In a water-filled pond pump, this carrier joins a ring magnet, two bushes and an impeller into a rotor that runs at 3,000 rpm, either way, on a fixed 4 mm shaft. From its lower end at z = 0, the magnet (20 mm outside, 9 mm bore with two keyways 2.5 mm wide and 1.2 mm deep) lies from z = 2 to 32; a flanged bush, needing a 5.5 H7 seat 6 mm deep, enters each end, with the backs of the 9.5 mm flanges 60.5 mm apart; the impeller has an 8.25 mm bore, 6 mm long, that sits above z = 54.2, and below it a recess of 7.8 mm radius with a 70° driving sector, inner radius 5.6 mm, between z = 47.3 and 54.3. It must pass 0.11 N m to that sector after most of a free turn, and 20,000 are needed a year.

A brittle magnet is best held without a press fit or glue, so the carrier is moulded through it. The plastic fills the two keyways, which carry the torque, and a 16 mm collar at each end holds the magnet lengthwise. PP-GF30 stays stiff and takes up hardly any water.

Running play follows the size of the bush seats, and moulding alone won't hold H7. Both are cored undersize and reamed in line to 5.5 mm. Between them the bore narrows to 4.6 mm, still clear of the 4 mm shaft.

Above the magnet a 10.8 mm neck rises to a shoulder, with an 8 mm journal over it for the impeller. The journal is 6.3 mm long, so the impeller keeps 0.3 mm of end play under the bush's flange and turns freely.

A dog on the neck, 3.8 mm wide and 7.3 mm in reach, meets the sector. Its flanks are parallel, not radial, so it bears only on the sector's inner edge, at a lever of 5.3 mm. At 0.11 N m it presses there with about 21 N over a length of 6.9 mm, or 3 N/mm. Once the edge has bedded in by 0.03 mm, the contact is 0.1 mm wide and carries about 30 MPa, under half the yield stress of the impeller's acetal.

The part in CadQuery (millimetres):

```python
"""Rotor carrier."""

import math
import cadquery as cq

DRAFT = 1
FINE_DRAFT = 0.6  # sliding faces, ribs and cores


def lean(depth, angle=DRAFT):
    """How far a drafted face moves in over that depth."""
    return depth * math.tan(math.radians(angle))


SHAFT_L = 74
END_PLAY = 1
SEAT_H = 6
SEAT_Z = 4
SEAT_FLOOR = 1.5
WASHER_T = 1
BUSH_D = 5.5
BUSH_L = 6
BUSH_FLANGE_T = 0.75
MAGNET_BORE = 9
MAGNET_L = 30
KEY_W = 2.5
KEY_H = 1.2
COLLAR_D, COLLAR_T, ROTOR_NECK_D, ROTOR_BORE, JOURNAL_D, JOURNAL_H, BUSH_LEAD = 16, 2, 10.8, 4.6, 8, 6.3, 0.3
DOG_R = 7.3
DOG_W = 3.8
SHAFT_Z = SEAT_Z + SEAT_FLOOR
UPPER_SEAT_Z = SHAFT_Z + SHAFT_L + SEAT_FLOOR
ROTOR_Z = SEAT_Z + SEAT_H + WASHER_T + BUSH_FLANGE_T
ROTOR_L = UPPER_SEAT_Z - SEAT_H - END_PLAY - WASHER_T - BUSH_FLANGE_T - ROTOR_Z


def turned(*corners):
    """A closed (radius, height) profile revolved about Z."""
    return cq.Workplane("XZ").polyline(corners).close().revolve(360, (0, 0, 0), (0, 1, 0))


def make_rotor_carrier():  # moulded through the magnet
    back, neck, shoulder = COLLAR_T + MAGNET_L, 2 * COLLAR_T + MAGNET_L, ROTOR_L - JOURNAL_H
    collar = cq.Workplane("XY").circle(COLLAR_D / 2).extrude(COLLAR_T)
    core = cq.Workplane("XY").circle(MAGNET_BORE / 2).extrude(back)
    keys = cq.Workplane("XY").rect(MAGNET_BORE + 2 * KEY_H, KEY_W).extrude(back)
    head = turned(
        (0, back),
        (COLLAR_D / 2, back),
        (COLLAR_D / 2, neck),
        (ROTOR_NECK_D / 2, neck),
        (ROTOR_NECK_D / 2 - lean(shoulder - neck, FINE_DRAFT), shoulder),
        (JOURNAL_D / 2, shoulder),
        (JOURNAL_D / 2, ROTOR_L - 0.3),
        (JOURNAL_D / 2 - 0.3, ROTOR_L),
        (0, ROTOR_L),
    )
    # The dog that drives the impeller
    dog = (
        cq.Workplane("XY", origin=(DOG_R / 2, 0, neck))
        .rect(DOG_R, DOG_W)
        .extrude(shoulder - neck, taper=FINE_DRAFT)
    )
    # A bush's seat in each end, reamed H7; between them the bore stands clear of the shaft
    seat = BUSH_D / 2
    half = [
        (seat + BUSH_LEAD, 0),
        (seat, BUSH_LEAD),
        (seat, BUSH_L),
        (ROTOR_BORE / 2 + lean(ROTOR_L / 2 - BUSH_L, FINE_DRAFT), BUSH_L),
    ]
    bore = turned(
        (0, 0),
        *half,
        (ROTOR_BORE / 2, ROTOR_L / 2),
        *[(r, ROTOR_L - z) for r, z in half[::-1]],
        (0, ROTOR_L),
    )
    return collar.union(core).union(keys).union(head).union(dog).cut(bore)


result = make_rotor_carrier()
```
